A pair of solar cells must be insulated from the metal panel of a satellite that they are bonded to, at places where a panel screw cuts into one cell's edge. Measured from the middle of the pair, the cells are 40 x 69 mm each with a 2 mm gap along y, both leads go down through a bush of 2.5 mm bore at (0, -14), and the screw's 4.5 mm head stands at (9, 33) on some places and at (-9, 33) on others. The pair gives 4.6 V and works in vacuum with the panel at up to 60 °C; each craft has three such places, so six films are needed a year.

Thin insulation with a plain outline suits PET sheet, 0.25 mm thick. Six a year are cut by laser, which needs no die.

The film is 90 x 70 mm under cells that cover 82 x 69, so it shows 4 mm at the sides and 0.5 mm at the ends. A 2.5 mm hole continues the bush for the leads.

The screw may stand on either side, yet one shape serves all three places: the film has a single notch at (9, 33) and is turned over to put it at (-9, 33), and the leads' hole stays in place. The notch is 6 mm wide with a round end, 0.75 mm clear of the screw's head. The cut cell has the same notch, so the film lies under all of both cells but at the leads' hole. That reaches 0.25 mm under each cell, where the insulating bush keeps the panel's metal away.

A notch at both places would save the turning, but the idle one would lie under an uncut cell. There the cell's back would have only the 0.25 mm gap to the panel, over 6 x 4.5 mm, and a loose metal chip could bridge it. Each pair must still be checked for insulation after bonding.

CAD program (CadQuery, mm):

```python
"""Notched film."""

import math
import cadquery as cq

FILM, FILM_CORNER = (90, 70, 0.25), 2
NOTCH, NOTCH_AT = 6, (9, 33)
LEAD_AT = -14
LEAD_HOLE = 2.5


def screw_notch(x, y):
    """The slot that lets a panel screw through the edge of a cell or film."""
    return (
        cq.Workplane("XY")
        .center(x, y + math.copysign(NOTCH / 2, y))
        .slot2D(2 * NOTCH, NOTCH, 90)
        .extrude(FILM[2])
    )


def make_cell_film(notched=False):
    film = (
        cq.Workplane("XY")
        .box(*FILM, centered=(True, True, False))
        .edges("|Z")
        .fillet(FILM_CORNER)
        .faces(">Z")
        .workplane(origin=(0, LEAD_AT, 0))
        .hole(LEAD_HOLE)
    )
    if notched:  # on one side only; the film is turned over for a screw on the other
        film = film.cut(screw_notch(*NOTCH_AT))
    return film


result = make_cell_film(True)
```
